Lower half of a hollow head that spreads disinfectant mist from the top of a robot's column. Heights count from the column's upper end.

- **Column:** 160 mm across, with three M5 threads at radius 68, 120° apart. The screws go in from inside the head, with 12 mm sealing washers under their heads.
- **Mist supply:** a socket of 85 mm outside and 70 mm bore is sealed to the head's underside, on the axis. Condensate must run back through it.
- **Upper half:** a cap 360 mm across starts at height 201.5. A joining ring of 352 mm outside diameter occupies heights 181 to 213.
- **Load:** about 1 kg of cap and ring, plus bumps while driving.
- **Environment:** constantly wet inside, UV-C from lamps just below.
- **Quantity:** 300 a year.

The bowl has to grow from a 160 mm column to a 360 mm rim in 200 mm of height. I make it one ABS vacuum forming, neck upward, from 6 mm sheet to a 3 mm wall on average: the skin has about 0.20 m², twice the area of its mouth, so the sheet thins to half. A single skin has no joint in its wall where condensate could leak.

Every section widens toward the rim, so the part comes off its form. The neck grows from radius 80 to 84.5 over 96 mm, which is 2.7° of draft; the rim has about the same. Between them the wall flares out in large curves, and condensate runs down it to the middle.

The flat floor rests on the column. It has a 70 mm hole, level with the socket's bore, and three 5.5 mm holes for the column's threads, which the screws' washers seal against condensate. The rim ends at 200 mm, which leaves a 1.5 mm gap to the cap. Paint shields the ABS from the lamps.

The part in CadQuery (millimetres):

```python
"""Head bowl. Here z counts from the ground under the robot; the column's upper end is at HEAD_Z."""

import math
import cadquery as cq

WALL = 3  # vacuum-formed ABS
COLUMN_R = 80
HEAD_R = 180
HEAD_Z = 1394
RIM_Z = 1594
BOWL = [(0, HEAD_Z, 0), (COLUMN_R, HEAD_Z, 4), (COLUMN_R + 4.5, 1490, 60), (HEAD_R - 2, 1555, 42), (HEAD_R, RIM_Z, 0)]
DOORS = (60, 180, 300)
PORT_R = 68  # the column's screw ports
RISER_BORE = 70


def polar(bearing, r):
    return -r * math.cos(math.radians(bearing)), -r * math.sin(math.radians(bearing))


def inset(outline, wall):
    """The outline of a round cover, a wall further in."""
    ways = [math.atan2(b[1] - a[1], b[0] - a[0]) for a, b in zip(outline, outline[1:])]
    rows = []
    for (r, z, blend), a, b in zip(outline, ways[:1] + ways, ways + ways[-1:]):
        if a == b and r:
            rows.append((r - wall / math.sin(a), z, 0))
        else:
            reach, way = wall / math.cos((b - a) / 2), (a + b) / 2
            rows.append((r and r - reach * math.sin(way), z + reach * math.cos(way), blend and blend - math.copysign(wall, b - a)))
    return rows


def turned(outline):
    """A solid about z through (radius, height, blend radius), from the axis and back to it."""
    points = [(r, z) for r, z, _ in outline] + [(0, outline[-1][1])]
    half = cq.Sketch().polygon(points + points[:1])
    for r, z, blend in outline:
        if blend:
            half = half.reset().vertices(cq.selectors.NearestToPointSelector((r, z, 0))).fillet(blend)
    return cq.Workplane("XZ").placeSketch(half.reset()).revolve(360, (0, 0, 0), (0, 1, 0))


COLUMN_PORTS = [polar(b, PORT_R) for b in DOORS]

bowl = (
    turned(BOWL)
    .cut(turned(inset(BOWL, WALL)))
    .copyWorkplane(cq.Workplane("XY", origin=(0, 0, HEAD_Z + WALL)))
    .pushPoints([(0, 0)])
    .hole(RISER_BORE, WALL)
    .pushPoints(COLUMN_PORTS)
    .hole(5.5, WALL)
)

result = bowl
```
